- Holds an infrared receiver in the side of a toy quadcopter and lets light reach it from outside only. A 940 nm lamp shines 6.25 mm below its axis.
- Datum: axis of the hole in the shell, at the shoulder inside; z outward, y up, mm.
- Hole: 5.5 across at the shoulder, 5.66 at the outer face, z 6.7.
- Receiver: body 4 wide, 5 high, 2.3 deep, centred at y −0.65. Lens 3.0 across at y +0.35, 1.7 long. Its legs span 6.6 across and lie in the rear 1.0 of its depth.
- A black foam pad, 7.1 x 4.9 x 1, closes the back. The receiver's three leads, 0.4 across, are squeezed out past its ends.
- Room behind the shoulder: 8.6 wide, y −3.85 to 2.8, with a stop at z −4.2. The stop stands on the frame below, and comes up behind the sleeve when the shell is closed.
- Fitted by hand from inside; must survive 1 m falls.
- 400,000 a year.

Stray infrared is the problem, so the sleeve is a closed boot of TPE filled with carbon black, which also grips both its neighbours without glue.

- **Spigot:** 5.7 mm at the shoulder, 0.2 mm over the hole, so it seals there. It tapers to about 5.5 mm and enters easily.
- **Mouth:** 3.75 mm at the lens. With the lens 0.35 mm off the axis, that just clears its 3 mm diameter. It widens outward for the mould's pin.
- **Box:** 8.4 x 6.2 mm and 4 mm deep, 0.2 mm short of the stop. The receiver's seat is 0.2 mm undersize each way and holds it by squeeze.
- **Back:** a wider pocket takes the legs and then the pad, inside walls of 0.65 mm. A 0.3 mm chamfer round the box's back edges leads it past the stop.

The mould parts at the flange's front face, since the spigot stands 0.4 mm higher than the box. Pins from both halves meet at the bore's inner end, where it is narrowest.

The part in FreeCAD (millimetres):

```python
"""Eye sleeve. A carbon-black boot that lets infrared reach the receiver through its mouth only. z looks out of the barrel, y is up; the flange's front is at z = 0."""

from math import radians, tan
import FreeCAD as App
import Part
from FreeCAD import Vector

DRAFT = 0.7  # degrees
SLOPE = tan(radians(DRAFT))
LEAD_IN = 0.3
UNDERSIDE = 28.5
EYE_Z = 32.25
EYE_FACE = 42.0
EYE_SEAT = 35.3
FOAM_CORNER = 0.6
RECEIVER = (4, 5, 2.3)
LEG_RISE = 1.0
SLEEVE_D, SLEEVE_BORE, SLEEVE_WALL, SLEEVE_FLANGE, SLEEVE_SQUEEZE = 5.7, 3.75, 0.65, 0.7, 0.2  # the spigot is 0.2 over its barrel's bore
EYE_PAD = (7.1, 4.9, 1)  # shuts the sleeve behind the receiver
SLEEVE_W, SLEEVE_H, SLEEVE_L = EYE_PAD[0] + 2 * SLEEVE_WALL, EYE_PAD[1] + 2 * SLEEVE_WALL, SLEEVE_FLANGE + RECEIVER[2] + EYE_PAD[2]
RECEIVER_Z = UNDERSIDE + SLEEVE_H / 2


def box_on_base(width, height, depth, base):
    return Part.makeBox(width, height, depth, base - Vector(width / 2, height / 2, 0))


def die_cut(size, corner, base):
    body = box_on_base(*size, base)
    return body.makeFillet(corner, [e for e in body.Edges if e.BoundBox.ZLength > size[2] / 2])


length, centre = EYE_FACE + 0.1 - EYE_SEAT, RECEIVER_Z - EYE_Z
back = Vector(0, centre, -SLEEVE_L)

# the box round the receiver, with a lead-in at its back
sleeve = box_on_base(SLEEVE_W, SLEEVE_H, SLEEVE_L, back)
sleeve = sleeve.makeChamfer(LEAD_IN, [e for e in sleeve.Edges if e.CenterOfMass.z < -SLEEVE_L + 0.01])
sleeve = sleeve.cut(die_cut((*EYE_PAD[:2], EYE_PAD[2] + LEG_RISE + 0.2), FOAM_CORNER, back))
sleeve = sleeve.cut(box_on_base(RECEIVER[0] - SLEEVE_SQUEEZE, RECEIVER[1] - SLEEVE_SQUEEZE, SLEEVE_L - SLEEVE_FLANGE, back))

spigot = Part.makeCone(SLEEVE_D / 2, SLEEVE_D / 2 - length * SLOPE, length)
spigot = spigot.makeChamfer(0.2, [e for e in spigot.Edges if e.CenterOfMass.z > length - 0.01])
sleeve = sleeve.fuse(spigot).removeSplitter()

bore = Part.makeCone(SLEEVE_BORE / 2, SLEEVE_BORE / 2 + length * SLOPE, length + SLEEVE_FLANGE, Vector(0, 0, -SLEEVE_FLANGE))
sleeve = sleeve.cut(bore).removeSplitter()

result = sleeve
Part.show(result)
```
